Two of these carry the drive shaft of a small rubber track, one on each side of its sprocket. Distances are along the shaft from the sprocket's middle.

1. The steel shaft is 3.97 mm thick. A 6.5 mm collar on it ends at 4.5 mm, and the part must also stop the shaft's end play there.
2. It sits in a moulded PC-ABS housing, whose seat can be made to suit. The housing's outer face is at 11.6 mm, and a gear turns just behind it.
3. The load is up to 140 N across the shaft, at 45 rpm, in both directions.
4. It is close to water and can't be oiled again once shut in.
5. 120,000 a year, all alike.

At 45 rpm a 4 mm shaft rubs at only 0.01 m/s, so a ball bearing would be wasted here. Sintered bronze can hold oil in its pores and comes off the press nearly finished; only the bore is sized.

The bore is 4.02 mm, which leaves 0.05 mm of play. The bush is 5.5 mm long: 140 / (4 x 5.5) = 6.4 MPa, low for bronze at this speed. From 4.6 mm it ends at 10.1 mm, inside the housing's face.

The flange, 9.2 mm across and 1.5 mm thick, faces the collar with 0.1 mm of play and takes the end thrust. It also keeps the bush from being pushed through its seat. The body is 7.2 mm across, a wall of 1.6 mm that stands the pressing in. With plain steps and no undercut, the same part serves both sides.

The model, in OpenSCAD:

```openscad
// Bush. The flange's face is at z = 0, which is 4.6 mm from the sprocket's middle; Z points away from the sprocket.

$fn = 96;

BUSH_D = 7.2;
BUSH_FLANGE = 9.2;
BUSH_FLANGE_T = 1.5;
BUSH_L = 5.5;
BUSH_PLAY = 0.02;
SHAFT_D = 4;

module bush_profile() {
    hole = (SHAFT_D + BUSH_PLAY) / 2;
    body = BUSH_D / 2;
    flange = BUSH_FLANGE / 2;
    polygon([
        [hole, 0], [flange, 0], [flange, BUSH_FLANGE_T],
        [body, BUSH_FLANGE_T], [body, BUSH_L], [hole, BUSH_L]
    ]);
}

module bush() {
    rotate_extrude() bush_profile();
}

bush();
```
